- Keeps hay and wash water out of the gap between a fixed upright post and the moving cover that it passes through.
- Post: 63.5 × 101.6 mm, corner radius 6.
- Cover: a flat plate that slopes at 29.8° across the post's 63.5 mm side, turned 6.3° from square with the post. Its hole leaves 19.5 mm round the post, measured level.
- The plate shifts up to 19 mm any way in a bump. The gap must stay covered at rest and for the first 10 mm of a shift.
- The part must not stiffen the cover's movement, since switches measure it.
- It goes on last, over a tongue 84 mm wide and 22 thick, 27.5 over its screw heads, that sticks out 63 mm from the post's head.
- Outdoor-like wet, and silage acid. One per robot, 300 robots a year.

Anything fixed to both post and cover would resist a bump, so this ring is fixed to neither. It lies loose on the sloping plate and hugs the post; in a bump the post holds it while the plate slides beneath. A shift toward the plate's low side also lifts the ring up the post, by up to 11 mm, and there a bare steel ring can stiffen the cover: it wedges once the friction angles at post and plate add up to 90 − 29.8 = 60.2°, and clean dry steel can reach 35° at each. So its underside carries a self-adhesive film of UHMW polyethylene, 0.25 mm thick; with about 11° there, the sum is 46°, and the ring rides up without wedging.

Measured level at mid-thickness, the inner edge leaves 1.5 mm round the post. It is cut square to the sloping sheet, with the film flush, so across the slope 0.9 mm is left at the tightest, still enough to slide down the post. The outer edge stands 31.5 mm from the post, a lap of 12 mm over the plate's hole. Less the play, the gap stays covered for 10.5 mm of shift. Beyond that a slit opens, up to 8.5 mm at full stroke, which I accept because the cover soon returns.

Both outlines are the post's section carried onto the slope, so they are longer down the slope and slightly skewed. A laser cuts that as easily as a rectangle.

It is flat 304, 1.9 mm thick. Its weight holds it down, and it is tumbled so that its edges slide without scratching. The film, cut to the same outline, is stuck on after that.

The model, in OpenSCAD:

```openscad
// Arm collar. Hugs the post and lies loose on the cover's plate, which slides under it; it keeps hay and wash water out of the gap.
//
// Drawn sloping, in its place on the robot: x to the robot's right, y forward, z up along the post, whose axis stands at (ARM_X, ARM_Y).

$fn = 96;
eps = 0.01;

SKIN_T = 1.9;
RIM_TOP = 583;
RIM = [[568, 84, RIM_TOP], [526, -294, RIM_TOP]];  // right half, along the flank
RIDGE = [219, 125, 784];
STROKE = 19;  // every way; driving at 0.2 m/s, the switches drop out within 3, and the robot stands within 9 more, 11 on a wet floor
ARM_X = -327;
ARM_Y = -20;
ARM_W = 63.5;
ARM_L = 101.6;
ARM_CORNER = 6;
// round the post; ISO 13857 lets a slot of 20 lie 120 from what moves
ARM_GAP = STROKE + 0.5;
COLLAR_PLAY = 1.5;
COLLAR_LAP = 12;

function opposite(v) = [-v.x, v.y, v.z];
function unit(v) = v / norm(v);

// The left flank: its directions along the rim, up the slope and outward
FLANK = [opposite(RIM[0]), opposite(RIM[1]), opposite(RIDGE)];
ALONG = unit(FLANK[1] - FLANK[0]);
NORMAL = unit(cross(FLANK[1] - FLANK[0], FLANK[2] - FLANK[0]));
UP = cross(NORMAL, ALONG);

// The height at the post's axis of the middle of a sheet on the flank
function sheet_z(layer) =
    FLANK[0].z + ((layer - 0.5) * SKIN_T
        - NORMAL.x * (ARM_X - FLANK[0].x)
        - NORMAL.y * (ARM_Y - FLANK[0].y)) / NORMAL.z;

// A step along the flank that covers x and y in plan, in the flank's own directions
function on_flank(x, y) =
    let (step = [x, y, -(NORMAL.x * x + NORMAL.y * y) / NORMAL.z])
    [step * ALONG, step * UP];

// Lays a flat part in the first or second sheet on the left flank, centred on the post
module on_sheet(layer)
    translate([ARM_X, ARM_Y, sheet_z(layer)])
        multmatrix([
            [ALONG.x, UP.x, NORMAL.x, 0],
            [ALONG.y, UP.y, NORMAL.y, 0],
            [ALONG.z, UP.z, NORMAL.z, 0],
            [0, 0, 0, 1]
        ])
            children();

// What lies within a gap of the charging post
module round_the_post(gap) {
    r = ARM_CORNER + gap;
    offset(r = r)
        offset(delta = -r)
            polygon([
                for (c = [[-1, -1], [1, -1], [1, 1], [-1, 1]])
                    on_flank(c.x * (ARM_W / 2 + gap), c.y * (ARM_L / 2 + gap))
            ]);
}

// The film of UHMW polyethylene under it, 0.25 thick, is left out
module collar()
    on_sheet(2)
        difference() {
            linear_extrude(height = SKIN_T, center = true)
                round_the_post(ARM_GAP + COLLAR_LAP);
            linear_extrude(height = SKIN_T + 2 * eps, center = true)
                round_the_post(COLLAR_PLAY);
        }

collar();
```
